Three steering vanes on a craft's skin turn in parallel bushes, set in a straight row at 132 mm pitch, and one small servo drives them through wire rods. Under the skin a part must hold the bushes' inner ends parallel and carry that servo. Each bush is 5.5 mm in diameter down to a shoulder 20 mm below the skin, and 4.5 mm beyond it. The servo's shaft lies on the row, 66.3 mm from the middle bush toward one end, with its case pointing away from the middle. The case is 22.8 x 12.2 mm, its shaft is 6.1 mm from one end, and its M2 screws are 27.8 mm apart. If a vane jams at the end of its travel, a rod pulls with 25 N, about 16 mm from the part. Four a year, light.

One flat strip can do both jobs: it sets the bushes' spacing and closes the loop of forces between servo and vanes, so the thin skin doesn't carry them. I laser-cut it from 3 mm plywood.

The strip is 8 mm wide and widens to 11 mm round each bush. The holes are 4.6 mm, so the 4.5 mm ends pass with a glue line and the shoulders stop the strip at the right depth.

Round the servo it widens to 38.3 x 20.2 mm, which leaves 3.75 mm of wood beside the 23.3 x 12.7 mm window. The case passes through and its ears rest on the face. The laser cuts the 2.2 mm screw holes in the same pass.

In a jam, 25 N at 16 mm bends the strip with 400 N mm. If one side took it all, the 6.4 x 3 mm of wood left at a bush hole would see 400/9.6 = 42 MPa. Birch plywood stands that only along its face grain, so the grain must run along the strip.

The part in OpenSCAD (millimetres):

```openscad
// Vane carrier. Ties the three bushes and carries their servo.
// The origin lies on the servo's shaft, in the face under its ears; x points to the middle bush and z away from the skin.

$fn = 96;

SEAM = 0.05;  // glue line all round a bush's end
PLY = 3;
M2_CLEAR = 2.2;
VANE_PITCH = 132;
VANE_FAN = 6;
VANE_TRIM = -10;
BUSH_END = 4.5;
CARRIER_HOLE = BUSH_END + 2 * SEAM;
CARRIER_W = 8;
LEVER_HOLES = [14, 20];
YAW_ARM_HOLES = [8.5, 12];  // shorter than the levers, so that the servo's whole throw leaves the vanes clear of the skin
// along the row, from the middle bush: the holes in the vanes' levers that the servo drives
TIE_FROM = -LEVER_HOLES[0] * sin(VANE_TRIM);
TIE_TO = VANE_PITCH - LEVER_HOLES[1] * sin(VANE_FAN);
TIE_SLANT = [
    LEVER_HOLES[0] * cos(VANE_TRIM) - YAW_ARM_HOLES[0],
    LEVER_HOLES[1] * cos(VANE_FAN) - YAW_ARM_HOLES[1]
];
YAW_SERVO_AT = (TIE_FROM + TIE_TO + (pow(TIE_SLANT[1], 2) - pow(TIE_SLANT[0], 2)) / (TIE_TO - TIE_FROM)) / 2;  // here its two rods are equally long
MICRO_LENGTH = 22.8;
MICRO_WIDTH = 12.2;
MICRO_EARS = 32.3;
MICRO_HOLES = 27.8;
SERVO_AX = 6.1;

module rounded_rectangle(length, width, r) {
    offset(r = r)
        square([length - 2 * r, width - 2 * r], center = true);
}

module servo_window() {
    translate([SERVO_AX - MICRO_LENGTH / 2, 0]) {
        square([MICRO_LENGTH + 0.5, MICRO_WIDTH + 0.5], center = true);
        for (side = [-1, 1])
            translate([side * MICRO_HOLES / 2, 0])
                circle(d = M2_CLEAR);
    }
}

module at_bushes() {
    for (i = [-1:1])
        translate([YAW_SERVO_AT + i * VANE_PITCH, 0])
            children();
}

module carrier() {
    translate([0, 0, -PLY])
        linear_extrude(height = PLY)
            difference() {
                union() {
                    hull()
                        for (side = [-1, 1])
                            translate([YAW_SERVO_AT + side * VANE_PITCH, 0])
                                circle(d = CARRIER_W);
                    at_bushes()
                        circle(r = CARRIER_W / 2 + 1.5);
                    translate([SERVO_AX - MICRO_LENGTH / 2, 0])
                        rounded_rectangle(MICRO_EARS + 6, MICRO_WIDTH + 8, 5);
                }
                at_bushes()
                    circle(d = CARRIER_HOLE);
                servo_window();
            }
}

carrier();
```
